At the fingertip end of a therapy glove's air drive, the last polyethylene bellows has to be closed and held in an anchor over the nail. The bellows' neck has a bore of 8.8 mm, is 3 mm long and begins 3.3 mm from the middle of the anchor's fork; the fork is 4 mm long and 8.1 mm wide, its channel is 5.3 mm wide, and its floor and hooks lie 2.6 mm below and 2.85 mm above the axis. The air works between 100 kPa, which pushes with 13.7 N toward the fingertip, and 60 kPa of suction, which pulls back with 8 N; the curved bellows may not twist, the outer end is exposed to hands and bedding, and five go into each of 20,000 gloves a year.

Closing the bellows for good means a weld, and HDPE welds to its polyethylene neck. The neck slides on a spigot of 8.84 mm, 3 mm long, as far as a 13 mm flange.

That flange also rests against the fork and passes on the 13.7 N. The seat in the fork is 5.2 mm square, which stops the bellows from twisting. On the outer side a round nub of 7.6 mm stands 1.2 mm beyond the flats and holds against suction. It is only 2.4 mm long, with its rim rounded at 1.2 mm, because this end catches on things.

A solid plug would sink as it cools. One core pin hollows it from the spigot side, 6 mm wide in the spigot and 2.2 mm in the seat, and stops 1.5 mm short of the outer face. The wall is then about 1.4 to 1.5 mm in spigot, seat and end, and with no hole through the end there is nothing more to seal.

The model, in build123d:

```python
"""End plug."""

from build123d import *

ROOT_D = 9.6
BELLOWS_WALL = 0.4
NECK_L = 3
SEAT_W = 5.2
SEAT_L = 4.2
FLANGE_D = 13
FLANGE_T = 1.2
FLANGE_DRAFT = 0.1
NUB_D = 7.6
NUB_L = 2.4
SPIGOT_D, SPIGOT_BORE, LINK_BORE = ROOT_D - 2 * BELLOWS_WALL + 0.04, 6, 2.2
END_FACE = SEAT_L / 2 + FLANGE_T
SEAT_END = (SEAT_L / 2, SEAT_W - 1)


def outline(points):
    """The half section of a round piece along X, from (x, diameter) pairs."""
    return Face(Wire.make_polygon([(x, d / 2) for x, d in points]))


def spigot(face):
    """A flange, and the spigot that a bellows' neck is welded on."""
    tip = face + NECK_L
    return [(face - FLANGE_T, NUB_D), (face - FLANGE_T + FLANGE_DRAFT, FLANGE_D), (face - FLANGE_DRAFT, FLANGE_D), (face, SPIGOT_D), (tip - 0.6, SPIGOT_D), (tip, SPIGOT_D - 0.7)]


def spigot_bore(face):
    return [(face, LINK_BORE + 0.2), (face + 0.4, SPIGOT_BORE), (face + NECK_L, SPIGOT_BORE + 0.2)]


def mirrored(points):
    return [(-x, d) for x, d in points[::-1]]


def fitting(outside, bore):
    """Round, but for the square seat at its origin."""
    solid = lambda points: outline([(points[0][0], 0), *points, (points[-1][0], 0)])
    with BuildPart() as part:
        revolve(solid(outside), Axis.X)
        Box(SEAT_L, SEAT_W, SEAT_W)
        revolve(solid(bore), Axis.X, mode=Mode.SUBTRACT)
    return part.part


nose = -SEAT_L / 2 - NUB_L
with BuildPart() as plug:
    add(fitting([(nose, NUB_D), (-SEAT_L / 2, NUB_D), *mirrored([SEAT_END]), SEAT_END, *spigot(END_FACE)], [(nose + 1.5, LINK_BORE), *spigot_bore(END_FACE)]))
    fillet(plug.edges().filter_by(GeomType.CIRCLE).sort_by(Axis.X)[0], NUB_L / 2)

result = plug.part
```
